Club members change a model car's battery by hand, and this carrier brings the 24 g pack in from the right and locks it. Measured from the car's middle and the ledges it slides on: the tub's side walls have their inner faces at ±20.9 mm and are 1.6 mm thick, both with a window for the pack, 31.1 mm wide, which starts 2.2 mm above the ledges, or 1.6 mm at its flared mouth; under it the right wall has an opening 21.5 mm wide for the carrier, and the ledges reach 5.4 mm inward from both. The pack, 30.6 mm wide, reaches from 27.3 mm left to 23.5 mm right, with its underside 2.5 mm above the ledges, and is stuck on with 0.5 mm foam tape, 12 mm wide, along the carrier's middle. A balance plug of 9.8 x 4.1 x 7.8 mm needs a parking place beyond the pack's right end; a side knock pushes the pack out with 10 N, and 100 carriers a year are wanted for indoor use.

The lock has to hold 10 N yet open with two fingers, so I use two sprung arms with barbs. PETG bends without cracking. The sled is printed solid and flat, so the arms bend along the layers.

The tape leaves 2 mm for the plate. It is 21 mm wide, and its nose stops against the left wall. Each barb catches 0.6 mm behind the right wall, with 0.2 mm of play. Its land is 0.8 mm long and 2 mm thick, so half the knock shears it at about 3 MPa.

The arms are 2.8 mm wide and start 3 mm left of the middle, which makes them almost 30 mm long at the tabs. One newton on a tab then draws its barb in by about 0.8 mm, at 11 MPa in the arm. Sloping barbs let the sled snap in by itself.

The tabs stand 5.2 mm high outside the wall, where fingers reach them. Between them, a small open box grips the balance plug.

CAD program (OpenSCAD, mm):

```openscad
// Pack sled. Origin: on its underside, on the car's middle plane.

$fn = 96;
eps = 0.01;

SLIDE_GAP = 0.25;  // a side, between printed faces that slide or slip in
END_GAP = 0.2;  // end play of the sled between the tub's side walls
LEAD_IN = 0.3;
TUB_W = 45;
WALL = 1.6;
PACK_RIGHT = 23.5;
BALANCE_PLUG = [9.8, 4.1, 7.8];  // JST XH, 3 poles
SLED_W = 21;
SLED_T = 2;
SLED_ARM_W = 2.8;
SLED_ARM_GAP = 1.6;
SLED_ARM_ROOT = -3;
SLED_TAB = [4.5, 5.2];  // the tabs (length, height) are pinched to free the pack
BARB_CATCH = 0.6;
BARB_LAND = 0.8;
BARB_RAMP = 2.5;
HOLSTER_WALL = 1.2;
HOLSTER_H = 5.6;  // holds the balance plug between charges
PLUG_GRIP = 0.04;
SIDES = [-1, 1];
TUB_INSIDE = TUB_W / 2 - WALL;
HOLSTER_Y = PACK_RIGHT + HOLSTER_WALL + BALANCE_PLUG[1] / 2;

edge = SLED_W / 2;
tab_l = SLED_TAB[0];
tab_h = SLED_TAB[1];
plug_l = BALANCE_PLUG[0];
plug_w = BALANCE_PLUG[1];
barb = edge + SLIDE_GAP + BARB_CATCH;
catch = TUB_INSIDE - END_GAP;
tab_y = PACK_RIGHT + 1;
corner = 1.5;

module box(l, w, h) {
    translate([-l / 2, -w / 2, 0]) cube([l, w, h]);
}

module plan() {
    right = [
        [edge - corner, -TUB_INSIDE],
        [edge, -TUB_INSIDE + corner],
        [edge, catch - BARB_LAND - BARB_RAMP],
        [barb, catch - BARB_LAND],
        [barb, catch],
        [edge, catch],
        [edge, tab_y + tab_l]
    ];
    left = [for (i = [len(right) - 1 : -1 : 0]) [-right[i][0], right[i][1]]];

    difference() {
        polygon(concat(right, left));
        // slots that free the arms
        for (side = SIDES)
            hull()
                for (y = [SLED_ARM_ROOT + SLED_ARM_GAP / 2, TUB_W])
                    translate([side * (edge - SLED_ARM_W - SLED_ARM_GAP / 2), y])
                        circle(d = SLED_ARM_GAP);
    }
}

module plate() {
    difference() {
        linear_extrude(SLED_T) plan();
        // lead-in under the front edge
        rotate([90, 0, 90])
            linear_extrude(SLED_W + 2, center = true)
                polygon([
                    [-TUB_INSIDE - eps, -eps],
                    [-TUB_INSIDE + LEAD_IN + eps, -eps],
                    [-TUB_INSIDE - eps, LEAD_IN + eps]
                ]);
    }
}

module plug_pocket() {
    l = plug_l - PLUG_GRIP;
    w = plug_w - PLUG_GRIP;
    flare = LEAD_IN + eps;

    translate([0, 0, SLED_T]) box(l, w, HOLSTER_H);
    translate([0, 0, HOLSTER_H - LEAD_IN])
        linear_extrude(flare, scale = [(l + 2 * flare) / l, (w + 2 * flare) / w])
            square([l, w], center = true);
}

difference() {
    union() {
        plate();
        for (side = SIDES)
            translate([side * (edge - SLED_ARM_W / 2), tab_y + tab_l / 2, 0])
                box(SLED_ARM_W, tab_l, tab_h);
        translate([0, HOLSTER_Y, 0])
            box(plug_l + 2 * HOLSTER_WALL, plug_w + 2 * HOLSTER_WALL, HOLSTER_H);
    }
    translate([0, HOLSTER_Y, 0]) plug_pocket();
}
```
